Close the top of an SF6 breaker pole, and give the crane something to lift it by.

The cap sits on a flat terminal plate, 320 mm in diameter; its top face and the pole's axis are the datum. Eight M12 screws on a 280 mm circle pass down through the cap. Two O-rings lie in grooves of the plate, with inside diameters of 190 and 210 mm and 5 mm cord, and need a smooth face above them.

Under the cap, six screw heads stand 12 mm above the plate, out to a radius of 76.5 mm. A filter basket's rim, 2 mm high, reaches a radius of 79 mm. Within a radius of 41 mm the filter ends 2 mm below the plate's face.

Lifting is by an M16 eye bolt with 27 mm of thread, on the axis. Between lifts a plug, an M16 x 20 screw on a 3 mm polyamide washer, closes its hole. A pole weighs about 190 kg by estimate. The gas is at 0.4 MPa, and a bursting disc opens at 0.9 MPa. The cap is live and stands in driving rain. 1200 a year.

The cap is a pressure lid with a lifting point, cast in A356 in a metal die. Machining is limited to the sealing face, the screw seats and the holes.

Its flat ring, from 88 to 158 mm radius, covers both O-rings and the M12 circle. Inside that, the underside is hollowed and clears the six screw heads by about 3 mm. The wall above is about 10 mm thick. Taken as a flat clamped plate at 0.9 MPa, it sees 0.75 × 0.9 × (88 / 10)² = 52 MPa.

A solid boss stays in the middle, where the filter lies low enough. It gives the M16 thread its 28 mm. The hole is blind, with 8 mm of metal beneath it, so the lifting point can't leak gas. A pole's weight puts only 1.9 kN / (π × 16 × 27 mm²) = 1.4 MPa on the thread.

The top falls from the middle to a radius of about 102 mm. The rim beyond is level but has no lip, so rain runs off over its edge; only the screw seats, 1 mm deep, hold a little. Powder coating covers the outside.

CAD program (build123d, mm):

```python
"""Top cap. With its plug out, the blind M16 takes the eye bolt that lifts the pole."""

from math import acos, cos, radians, sin, tan
from build123d import *

def polar(radius, angle, about=(0, 0)):
    return about[0] + radius * cos(radians(angle)), about[1] + radius * sin(radians(angle))


def circle_of(count, diameter, start=0):
    return [polar(diameter / 2, start + 360 * k / count) for k in range(count)]


SPOT_D = 26
SPOT_DEPTH = 1
FLANGE_D = 320
FLANGE_BOLT_COUNT, FLANGE_BOLT_START = 8, 22.5
FLANGE_BOLTS = circle_of(FLANGE_BOLT_COUNT, 280, FLANGE_BOLT_START)
CAP_RIM = 15
CAP_H = 40
LIFTING_THREAD = (16, 28)  # for an eye bolt DIN 580
COARSE = {4: 0.7, 5: 0.8, 6: 1, 8: 1.25, 10: 1.5, 12: 1.75, 16: 2, 20: 2.5}
DOWN = (Align.CENTER, Align.CENTER, Align.MAX)


def outline(*corners, plane=Plane.XY):
    """A closed outline; a third number rounds that corner."""
    if sum(a[0] * b[1] - a[1] * b[0] for a, b in zip(corners, corners[1:] + corners[:1])) < 0:
        corners = corners[::-1]
    points, turns = [Vector(*c[:2]) for c in corners], []
    for corner, before, here, after in zip(corners, points[-1:] + points, points, points[1:] + points[:1]):
        if len(corner) == 2:
            turns.append([here])
            continue
        back, on = (before - here).normalized(), (after - here).normalized()
        half, radius = acos(back.dot(on)) / 2, corner[2]
        turns.append([here + back * radius / tan(half), here + (back + on).normalized() * (radius / sin(half) - radius), here + on * radius / tan(half)])
    edges = []
    for turn, following in zip(turns, turns[1:] + turns[:1]):
        if len(turn) == 3:
            edges.append(Edge.make_three_point_arc(*turn))
        if (turn[-1] - following[0]).length > 1e-6:
            edges.append(Edge.make_line(turn[-1], following[0]))
    return plane * Face(Wire(edges))


def section(*corners):
    """Half the section of a round piece, as (radius, z)."""
    return outline(*corners, plane=Plane.XZ)


def level(points, z):
    return [(x, y, z) for x, y in points]


def drill(diameter, depth, *places):
    with Locations(*places):
        Cylinder(diameter / 2, depth, align=DOWN, mode=Mode.SUBTRACT)


def core_hole(size, pitch):
    return round(size - pitch + 0.01, 1)


def tap(size, depth, *places, pitch=None):
    """A blind thread; its core hole goes two pitches deeper."""
    pitch = pitch or COARSE[size]
    drill(size, depth, *places)
    drill(core_hole(size, pitch), depth + 2 * pitch, *places)


def flange_holes(thickness):
    drill(SPOT_D, SPOT_DEPTH, *level(FLANGE_BOLTS, thickness + SPOT_DEPTH))
    drill(13.5, thickness, *level(FLANGE_BOLTS, thickness))


def top_cap_casting():
    r, back = FLANGE_D / 2 - 2, CAP_RIM + SPOT_DEPTH
    with BuildPart() as part:
        revolve(section((0, 0), (23, 0), (27, 23.5, 4), (82, 14, 4), (88, 0), (r, 0), (r - 0.6, back, 3), (102, back, 8), (88, 24, 8), (22, 34, 3), (19, CAP_H), (0, CAP_H)))
    return part.part


with BuildPart() as part:
    add(top_cap_casting())
    flange_holes(CAP_RIM)
    tap(*LIFTING_THREAD, (0, 0, CAP_H))

result = part.part
```
